On a reducer's crankshaft a caged roller set runs on an eccentric, and something has to stop it from wandering off the end. That is this part's job.

- It fills a 1 mm gap between the eccentric's end face and the cone of a taper roller bearing, and is clamped there.
- The shaft is 17 mm thick at this place, with a 0.5 mm fillet against the eccentric.
- The eccentric is 26 mm in diameter and stands 1.5 mm off the shaft's axis. The cage on it measures 28 mm inside and 34 mm outside.
- The bearing sits in a 40 mm bore that the part must not touch.
- Its thickness places the bearing, so both faces must be flat and parallel.
- The cage rubs on it lightly, in grease.

The reducer has six, so 48,000 are needed a year.

A flat ring is enough, but for a chamfer in its bore, and 48,000 a year suits a compound die. It is blanked from hardened spring steel strip, chamfered, tumbled, and ground on both faces to 1 mm, because grinding gives the parallel faces that the bearing needs.

The bore is 17.2 mm, with a 0.6 mm chamfer at 45 degrees on the edge that faces the eccentric, cut before the faces are ground and still full size after. The shaft centres the washer to 0.1 mm, and the chamfer clears the 0.5 mm fillet even where the bore touches the shaft. A plain 18.2 mm bore leaves 0.6 mm a side and clears the fillet only while the washer is centred, which nothing ensures: once it slides more than 0.1 mm, its edge climbs the fillet, and the washer tilts and the bearing with it.

Two such chamfers don't fit in 1 mm of thickness, so the washer has a right way round. With the chamfer outward, a centred washer stands 0.2 mm off the eccentric. The fitter therefore checks that no chamfer shows before the bearing is pressed on.

The outside follows from the eccentric's offset. On the high side the cage's inner edge moves out to 14 + 1.5 = 15.5 mm from the shaft's axis. With 32 mm outside diameter a centred washer reaches 16 mm and still covers 0.5 mm of the cage there. With an 18.2 mm bore it could slide 0.6 mm and miss the cage on that side; with the 17.2 mm bore at least 0.4 mm stays covered. It stays 4 mm inside the 40 mm bore.

CAD program (build123d, mm):

```python
"""Crank washer."""

from build123d import *

WASHER_ID, WASHER_OD, WASHER_T = 17.2, 32, 1
WASHER_CHAMFER = 0.6  # toward the eccentric, to clear the shaft's 0.5 fillet
inside = WASHER_ID
outside = WASHER_OD
thickness = WASHER_T

with BuildPart() as ring:
    with BuildSketch():
        Circle(outside / 2)
        Circle(inside / 2, mode=Mode.SUBTRACT)
    extrude(amount=thickness)
    bore_edge = ring.edges().group_by(Axis.Z)[0].sort_by(SortBy.RADIUS)[0]
    chamfer(bore_edge, WASHER_CHAMFER)

result = ring.part
```
